Design the right rear arm of a quadcopter. Datum: the frame's centre, x to the tail, y to the right, in mm.

- Motor axis at (139, 114.5), pulling 18 N upward; it may rise 5 mm. Four M3 holes on a 19 circle, and an 8.5 relief for the shaft clip.
- A tip guard needs a 6 mm hole 12.7 outboard of the axis.
- The root lies between two plates 5 apart, whose edge runs through (14, 28), (28.5, 21.5) and (39.5, 21.5). Other arms meet it along x = 0 and y = 0. A central star reaches 10.4 along both axes, with its waist at (4.1, 4.1).
- M3 screws from below at (7.5, 21.5) and (35, 17.3). Board screws at (15.25, 15.25), M3, and (10, 10), M2, stay in place when the arm is changed.

A landing puts 75 N on the foot, 22 outboard of the motor. Limit 25 g; 1,500 a year.

The plates set the thickness at 5 mm. Solid aluminium would be stiff enough but weigh about 40 g. So I mill 7075-T6 sheet and hollow it from below, 4.2 mm deep. This leaves a 0.8 mm skin and two flanges, and takes out 18 g.

The flanges widen toward the root as the moment grows. At 120 mm from the motor they are about 3 mm each and the section has 89 mm4. Thrust gives 18 x 120 x 2.9 / 89 = 70 MPa; the landing gives about 350 MPa, below a yield near 500. I expect a rise of about 3.5 mm, to be tested.

A fork 3.5 mm wide runs from the M3 board screw toward the centre and clears the M2 screw too, so the arm slides out diagonally past both. The root stands 0.1 mm off each seam and 0.2 mm off the star. A 0.3 mm chamfer round the underside leads it between the plates. Anodising protects it from wet grass.

The model, in CadQuery:

```python
"""Right rear arm, drawn in its own frame: the origin lies on the motor axis at the arm's underside,
x runs outward along the arm, 40 degrees from the frame's x toward its y, and z is up.
"""

import math
import cadquery as cq

ARM_T = 5  # the four arms of a kit come from one sheet
M3_CLEAR = 3.2
LEAD_IN = 0.3
M3_MOUTH_D = M3_CLEAR + 2 * LEAD_IN  # on the side that the screw comes from
STACK_PITCH = 30.5  # flight controller standard, M3
CLAMP_X, CLAMP_Y = 7.5, 21.5
MID_POST = (35, 17.3)
REAR_MOTOR, REAR_ANGLE = (139, 114.5), 40
MOTOR_CIRCLE, MOTOR_HOLE_D = 19, 3.6  # 28xx motor standard, 4 x M3
MOTOR_RELIEF_D = 8.5
TIP_HOLE_X, TIP_HOLE_D = 12.7, 6
TIP_X, TIP_R = 21, 1.5
TIP_SHOULDER = (14, 6.8)
NECK = (-14.5, 6)
LOBES_HALF = [(-8, 12.2, 4), (-0.5, 8.8, 5), (6, 11.9, 4), (*TIP_SHOULDER, 6)]
REAR_ARM_LEAD, REAR_ARM_TRAIL = (-138, 8.3, 75), (-126, -7.4, 40)
WAIST_Y = 28
ROOT_PLAY = 0.1  # each root stands off the seams by this
KEY_PLAY = 0.2  # between a root and the key
FORK_W, FORK_MOUTH_R = 3.5, 1  # an arm slides on and off its stack screw, and the boards stay in place
REAR_HEEL = [(14, ROOT_PLAY, 0.5), (15.5, 9, 4), (38.5, 12, 3)]
KEY_REACH = 12
KEY_WAIST = 4
KEY_WAIST_R = 3
ARM_SKIN, HOLLOW_R = 0.8, 1.6
HOLLOW_NECK_Y = 4.8
HOLLOW_END_HALF = [(-5.5, 3.4, HOLLOW_R), (-12.5, HOLLOW_NECK_Y, 5)]
REAR_HOLLOW = [(-135, 5.1, 70), (-157, 15.3, HOLLOW_R), (-154.5, 1, 3), (-156, -3.2, HOLLOW_R), (-149, -7.5, 3), (-144, -4.2, 5)]
ROOT_WINDOW = [(1.6, 11.3), (4.2, 8.9), (11.3, 16), (1.6, 19.7)]  # a place of the body, between the plates


def outline(corners):
    """A closed polygon whose corners are rounded, each to its own radius."""
    points = [cq.Vector(x, y) for x, y, _ in corners]
    wire = cq.Workplane("XY")
    for k, (p, (_, _, radius)) in enumerate(zip(points, corners)):
        back = (points[k - 1] - p).normalized()
        ahead = (points[(k + 1) % len(points)] - p).normalized()
        half = back.getAngle(ahead) / 2
        reach, rise = radius / math.tan(half), radius / math.sin(half) - radius
        start, end = p + back * reach, p + ahead * reach
        middle = p + (back + ahead).normalized() * rise
        wire = wire.lineTo(start.x, start.y) if k else wire.moveTo(start.x, start.y)
        wire = wire.threePointArc((middle.x, middle.y), (end.x, end.y))
    return wire.close()


def mirrored(corners):
    return [(c[0], -c[1], *c[2:]) for c in reversed(corners)]


def on_arm(corners):
    """Places of the body, in the frame of the arm."""
    cos, sin = math.cos(math.radians(REAR_ANGLE)), math.sin(math.radians(REAR_ANGLE))
    shifted = [(c[0] - REAR_MOTOR[0], c[1] - REAR_MOTOR[1], *c[2:]) for c in corners]
    return [(x * cos + y * sin, y * cos - x * sin, *rest) for x, y, *rest in shifted]


def root_corners(heel):
    """A root's edge from the waist, along the cross seam, the key and the centre seam, to its heel."""
    flank = math.atan2(KEY_WAIST, KEY_REACH - KEY_WAIST)
    reach = KEY_REACH + (KEY_PLAY - ROOT_PLAY * math.cos(flank)) / math.sin(flank)
    waist = KEY_WAIST + KEY_PLAY / (math.sin(flank) + math.cos(flank))
    return [(ROOT_PLAY, WAIST_Y, 0.5), (ROOT_PLAY, reach, 2), (waist, waist, KEY_WAIST_R),
            (reach, ROOT_PLAY, 2), *heel]


root = root_corners(REAR_HEEL)[::-1]
pad = [(*NECK, 5), *LOBES_HALF]
centre, fork_middle, *screws = on_arm([(0, 0), (STACK_PITCH / 4, STACK_PITCH / 4), (CLAMP_X, CLAMP_Y), MID_POST])

# The fork opens toward the key, and lets the small stack's screw through too
fork = (
    cq.Workplane("XY")
    .pushPoints([fork_middle])
    .slot2D(STACK_PITCH / math.sqrt(2) + FORK_W, FORK_W, 45 - REAR_ANGLE)
    .extrude(ARM_T)
)
part = (
    outline([*pad, (TIP_X, 0, TIP_R), *mirrored(pad), REAR_ARM_TRAIL, *on_arm(root), REAR_ARM_LEAD])
    .extrude(ARM_T)
    .cut(fork)
)
part = (
    part.edges("|Z")
    .sort(lambda e: math.hypot(e.Center().x - centre[0], e.Center().y - centre[1]))[:2]
    .fillet(FORK_MOUTH_R)
)
# The chamfer leads the root in between the plates
part = part.faces("<Z").edges().chamfer(LEAD_IN)

hollow = outline([*HOLLOW_END_HALF, *REAR_HOLLOW, *mirrored(HOLLOW_END_HALF)]).extrude(ARM_T - ARM_SKIN)
window = outline(on_arm([(x, y, HOLLOW_R) for x, y in ROOT_WINDOW])).extrude(ARM_T)
part = part.cut(hollow).cut(window)

# All holes are drilled from the underside, where y is reversed
underside = cq.Workplane(cq.Plane(origin=(0, 0, 0), xDir=(1, 0, 0), normal=(0, 0, -1)))
motor_pitch = MOTOR_CIRCLE / math.sqrt(2)
result = (
    part.copyWorkplane(underside)
    .rarray(motor_pitch, motor_pitch, 2, 2)
    .hole(MOTOR_HOLE_D)
    .pushPoints(mirrored(screws))
    .cskHole(M3_CLEAR, M3_MOUTH_D, 90)
    .pushPoints([(0, 0)])
    .hole(MOTOR_RELIEF_D)
    .pushPoints([(TIP_HOLE_X, 0)])
    .hole(TIP_HOLE_D)
)
```
